Each end of a gearbox's input shaft needs a closure that also holds the shaft's bearing in place. With two in every gearbox, that makes 4,000 a year.

Zero is the outer face of a 0.5 mm shim lying on the housing; inward is negative. The housing's face is about 64 mm across, with a 40 mm bore. A taper roller bearing's outer ring slides in that bore with its back at -6.25, and its raceway opens to 31.4 mm there. Shim thickness sets the bearing's play, so the ring must be located from the zero face. The housing has three M5 threads on a 52 mm circle, 9 mm deep, for M5 x 12 screws. The 16 mm shaft turns through the middle and needs a 16 x 32 x 7 lip seal.

Shaft thrust is up to 3 kN outward. There is slight grease pressure inside, up to 0.2 bar, and dust outside.

The part is a flange with a spigot that reaches the bearing ring. It is turned from continuously cast ductile iron bar, with spigot and seal seat in one chucking so that the lip runs true to the shaft.

The spigot is 39.96 mm across and 6.25 mm long. It bears on the ring just as the flange seats, so changing the shim changes the play directly. Its wall round the 32 mm seal seat is 4 mm.

The seal goes in from the inside, against a 1 mm lip with a 29 mm opening. Grease pressure then pushes it onto the lip and can't push it out.

The flange is 64 mm across and 4 mm thick, with three 5.5 mm holes. The M5 x 12 screws reach 7.5 mm into the housing. They share the 3 kN: 1,000 N / 14.2 mm² = 70 N/mm² each. Chamfers lead in both the spigot and the seal.

The part in build123d (millimetres):

```python
"""Bearing cap."""

from collections import namedtuple
from build123d import *

BREAK = 0.5
CHAMFER = 1
SPIGOT_PLAY = 0.04
BARREL_X = 51
Taper = namedtuple("Taper", "bore outside width cone_w cup_w rib_d race_d angle")
WORM_BEARING = Taper(17, 40, 13.25, 12, 11, 29, 31.4, 13)  # 30203, C 23.4 kN, C0 18.6 kN
BEARING_X = 32
WORM_SEAL_D = 32
CAP_D = 64
CAP_T = 4
CAP_SCREWS = 3
CAP_CIRCLE = 52
CAP_MOUTH_D = 29
CAP_LIP = 1
CAP_HOLE = 5.5
SHIM_T = 0.5
CAP_SPIGOT = BARREL_X + SHIM_T - BEARING_X - WORM_BEARING.width
CAP_SCREW_PLACES = list(PolarLocations(CAP_CIRCLE / 2, CAP_SCREWS, 180))  # about Z, the first at -X


def turned(outline):
    """Revolves a half section of (diameter, z) points about Z."""
    with BuildPart() as body:
        with BuildSketch(Plane.XZ):
            Polygon([(d / 2, z) for d, z in outline], align=None)
        revolve()
    return body.part


CAP_OUTSIDE = [(WORM_BEARING.outside - 2 * BREAK, -CAP_SPIGOT), (WORM_BEARING.outside - SPIGOT_PLAY, BREAK - CAP_SPIGOT), (WORM_BEARING.outside - SPIGOT_PLAY, 0), (CAP_D, 0)]
CAP_RIM = [(CAP_D, CAP_T - BREAK), (CAP_D - 2 * BREAK, CAP_T)]
CAP_SEAL_SEAT = [(CAP_MOUTH_D, CAP_T - CAP_LIP), (WORM_SEAL_D, CAP_T - CAP_LIP), (WORM_SEAL_D, CHAMFER - CAP_SPIGOT), (WORM_SEAL_D + 2 * BREAK, -CAP_SPIGOT)]

with BuildPart() as cap:
    add(turned([*CAP_OUTSIDE, *CAP_RIM, (CAP_MOUTH_D, CAP_T), *CAP_SEAL_SEAT]))
    with Locations(CAP_SCREW_PLACES):
        Hole(CAP_HOLE / 2)

result = cap.part
```
